Body of an oil damper for a model truck, 120,000 a year. Measure down the axis from the centre of the top eye.

Above: a cap with an M14x1 internal thread. Its rim seats at 17.4 mm. It clamps a rubber diaphragm's rim, 12.6 mm across, whose squeezed underside is at 7.8 mm; the diaphragm hangs to 11.8 mm inside.

Inside: a 9.85 mm piston on a 3 mm rod. Piston, clips and rod tip take 4.8 mm, and the stroke is 21 mm. The cylinder's floor stops the extension.

Below: two O-rings, 3 x 1.5 mm, seal the rod. A cap with an M10x1 internal thread and a 1.5 mm floor holds them in. At full compression a spring seat meets that floor at 47.8 mm.

Outside: a seat ring with a 13.2 mm bore slides on from below and bears upward at 19.4 mm. Both caps are drawn tight, the lower one with a spanner. Peak force 190 N; silicone oil, wet dirt.

The piston needs a round, smooth bore that keeps its size, and both ends need fine threads. That points to 6061-T6 turned from bar, then anodised against wear and dirt.

The lengths add up from the neighbours. The bore is 10 mm and ends at 11.8 + 0.3 + 4.8 + 21 = 37.9 mm. Below it, 5.1 mm of metal guides the rod in a 3.1 mm hole, and a 5.6 mm gland, 3.3 mm deep, takes the O-rings. The piece ends at 46.3 mm, where the lower cap's floor begins.

A flange 15.8 mm across and 2 mm thick seats the cap above and the spring's ring below. The barrel is 13 mm, and each thread has a relief.

Two flats, 12 mm across and 5 mm high on the barrel, take a spanner. They leave a 1 mm wall. If the whole 190 N became oil pressure, 2.4 MPa, the hoop stress there would be 2.4 x 5 / 1 = 12 MPa.

The model, in FreeCAD:

```python
"""Front cylinder."""

from math import dist
import FreeCAD as App
import Part
from FreeCAD import Vector

PIN = 3
FRONT_PIN_X = 27
FRONT_EYE = 35
FRONT_TOP = (34, 72)
ROD_END = 15
FRONT_DAMPER = dict(length=dist((FRONT_PIN_X + FRONT_EYE, 0), FRONT_TOP), bump=12, buffer=0)
CYLINDER_D, CYLINDER_BORE, CYLINDER_TOP, CYLINDER_FLANGE = 13, 10, 7.8, 11.6
TOP_THREAD = 14
SEAL_THREAD = 10
GLAND = 5.6
GLAND_DEPTH = 3.3
CYLINDER_FLOOR = 8.4
SEAL_FLOOR = 1.5
BARREL_FLATS = 12
BARREL_FLATS_H = 5
SEAT_H = 2.5
SIDES = (1, -1)


def sleeve(bore, *steps, z=0):
    """A stepped round piece down from z: (diameter, lower end) for each step."""
    starts = [z, *(end for _, end in steps)]
    rounds = [Part.makeCylinder(d / 2, start - end, Vector(0, 0, end)) for (d, end), start in zip(steps, starts)]
    hole = Part.makeCylinder(bore / 2, z - starts[-1], Vector(0, 0, starts[-1]))
    return rounds[0].multiFuse(rounds[1:]).cut(hole)


def cylinder_end(damper):
    return -round(damper["length"] - damper["bump"] - damper["buffer"] - ROD_END - SEAT_H - SEAL_FLOOR, 1)


def cylinder_steps(damper):
    """(diameter, lower end) from the top: spigot, thread, relief, flange, barrel, relief, thread, spigot."""
    top, end = -CYLINDER_TOP, cylinder_end(damper)
    return [(12.6, top - 2), (TOP_THREAD, top - 7.6), (12.6, top - 9.6), (15.8, top - CYLINDER_FLANGE), (CYLINDER_D, end + 7.4), (8.6, end + 5.9), (SEAL_THREAD, end + 1.6), (8.6, end)]


def flats_top(damper):
    """The spanner flats lie at the barrel's lower end."""
    return cylinder_steps(damper)[4][1] + BARREL_FLATS_H


damper = FRONT_DAMPER

end = cylinder_end(damper)
floor = end + CYLINDER_FLOOR
cylinder = sleeve(PIN + 0.1, *cylinder_steps(damper), z=-CYLINDER_TOP)
cylinder = cylinder.cut(Part.makeCylinder(CYLINDER_BORE / 2, -CYLINDER_TOP - floor, Vector(0, 0, floor)))
cylinder = cylinder.cut(Part.makeCylinder(GLAND / 2, GLAND_DEPTH, Vector(0, 0, end)))
flats = [
    Part.makeBox(CYLINDER_D, 2, flats_top(damper) - end, Vector(-CYLINDER_D / 2, s * (BARREL_FLATS / 2 + 1) - 1, end))
    for s in SIDES
]

result = cylinder.cut(flats)
Part.show(result)
```
